- Function: keep a horizontal deck square to the vertical plate that it is joined to, on a carriage that carries a welding torch.
- Datum: the inside corner between the plate's front face and the deck's underside.
- The deck's front edge is 105 mm out from the plate here.
- Load on the deck: up to 150 kg, centred up to 150 mm out. It is shared by two of these parts, 180 mm apart.
- The torch is lowered to the seam for welding, up to 715 mm below the deck's underside, so any tilt is magnified there.
- M6 cap screws for the bearings stand on the plate's face, 42 mm or more to the side of each part's centreline.
- A moving torch bar comes within 145 mm of the plate.
- Six a year, painted.

Tilt matters here, not strength. The load makes 1500 x 0.15 = 225 N m, and without a brace the corner between the plates would have to take it in bending.

Each rib is a triangle of 10 mm S235 plate, welded into the corner. It runs 105 mm along the deck, to its front edge, which leaves 40 mm to the torch bar, and 240 mm down the plate. With half the load on a 10 x 240 mm root the stress is about 1 MPa, so the rib hardly bends.

The two points are cut off to 15 mm lands, instead of thin tips that burn away. On the plate the weld runs round the land; at the deck's front edge the rib ends flush, so the welds on its two sides stop there.

The thickness leaves the screw heads free, so the bearings can be unscrewed with the ribs in place. The part is a single cut outline without holes or bends. Its inner corner is square and leaves no room for a weld bead, so deck and plate are only tacked, clear of the ribs, until the ribs are in; the seam between them then stops at each rib.

CAD program (FreeCAD, mm):

```python
"""Saddle rib.

Drawn where it sits on the machine: the inside corner of plate and deck lies at y = -235, z = 2690.
x = 0 is the middle of the rib's thickness, y runs out from the plate and z up."""

import FreeCAD as App
import Part
from FreeCAD import Vector

TRACK = (150, 250, 8)
TRACK_Y = -377
RAIL_PAD_SEAT = 12
TRACK_FACE = TRACK_Y + TRACK[0] / 2
RAIL_FACE = TRACK_FACE + RAIL_PAD_SEAT
RUNNER_H = 40
SADDLE_T = 15
DECK_Z = 2705
DECK_Y = (-450, -130)
SADDLE_Y = RAIL_FACE + RUNNER_H
SADDLE_RIB_T = 10
SADDLE_RIB_H = 240


def outline(x, *corners):
    points = [Vector(x, y, z) for y, z in corners]
    return Part.Face(Part.makePolygon(points + points[:1]))


root, top = SADDLE_Y + SADDLE_T, DECK_Z - SADDLE_T
corners = (root, top), (root, top - SADDLE_RIB_H), (root + 15, top - SADDLE_RIB_H), (DECK_Y[1], top - 15), (DECK_Y[1], top)
rib = outline(-SADDLE_RIB_T / 2, *corners).extrude(Vector(SADDLE_RIB_T, 0, 0))

result = rib
Part.show(result)
```
